- Needed: 3,000 a year, for the inside of a small quadcopter's nose.
- Job: bridge an opening in the body's floor, join the floor's two sides there, and support light leads that cross it.
- The floor is 1.2 mm thick. Its opening is 29.4 mm wide, from y = −44 to −8 (y towards the tail, x from the centre line), and narrows to 25.4 mm between the two screws, where the floor has a lug on each side.
- Two M2 × 8 screws at x = ±16.5, y = −29 come from above through this part and the floor into the landing gear. They need at least 4 mm of thread there, and carry about 7 N each on landing.
- Keep clear: tie slots in the floor ahead of y = −49, and board spacers of 6 mm diameter at x = ±15.25, y = −4.25.
- Leads need places to pass or be tied.

A flat plate is enough to bridge the gap, so it is routed from 1.2 mm phenolic laminate. With the floor that makes 2.4 mm under the screw heads, leaving 5.6 mm of an 8 mm screw in the landing gear.

The body is 27.2 mm wide, and two 5 mm ears carry it out to the screws. It runs from y = −44 to −4.6, so its tail laps the floor behind the opening by 3.4 mm. That tail is a half circle: a square end of the same width would run into the board spacers.

A 20 mm eye and two windows of 9.2 × 8 mm save mass and give leads and ties a way through. The ring round the eye stays 3.6 mm wide. There is also one 1.6 mm hole beside the left ear.

The part in build123d (millimetres):

```python
"""Nose plate."""

from build123d import *

PLATE_T = 1.2
CORNER_R = 1.0
PIN_HOLE_D = 1.6
M2_CLEAR = 2.2
BOW_YS = (-29, 32.5)
HATCH_FRONT = -44
NOSE_W, NOSE_R = 27.2, 4
NOSE_EYE_Y, NOSE_EYE_D = -18.2, 20
NOSE_WINDOW_Y, NOSE_WINDOW_PITCH, NOSE_WINDOW_W, NOSE_WINDOW_L, NOSE_WINDOW_R = -37.2, 11.4, 9.2, 8, 2.4
NOSE_PIN_HOLE = (-9.6, -29.5)
EAR_W = 5
BOW_SCREW_PITCH = 33

with BuildPart() as plate:
    with BuildSketch() as shape:
        with Locations((0, (HATCH_FRONT + NOSE_EYE_Y) / 2)):
            Rectangle(NOSE_W, NOSE_EYE_Y - HATCH_FRONT)
        fillet(shape.vertices().group_by(Axis.Y)[0], NOSE_R)
        with Locations((0, NOSE_EYE_Y)):
            Circle(NOSE_W / 2)  # the tail end
        with Locations((0, BOW_YS[0])):
            SlotCenterToCenter(BOW_SCREW_PITCH, EAR_W)
        fillet([v for v in shape.vertices() if abs(abs(v.X) - NOSE_W / 2) < 1e-3 and abs(v.Y - BOW_YS[0]) < EAR_W], CORNER_R)
        with Locations((0, NOSE_WINDOW_Y)), GridLocations(NOSE_WINDOW_PITCH, 0, 2, 1):
            RectangleRounded(NOSE_WINDOW_W, NOSE_WINDOW_L, NOSE_WINDOW_R, mode=Mode.SUBTRACT)
    extrude(amount=PLATE_T)
    with Locations((0, NOSE_EYE_Y)):
        Hole(NOSE_EYE_D / 2)
    with Locations(NOSE_PIN_HOLE):
        Hole(PIN_HOLE_D / 2)
    with Locations((0, BOW_YS[0])), GridLocations(BOW_SCREW_PITCH, 0, 2, 1):
        Hole(M2_CLEAR / 2)

result = plate.part
```
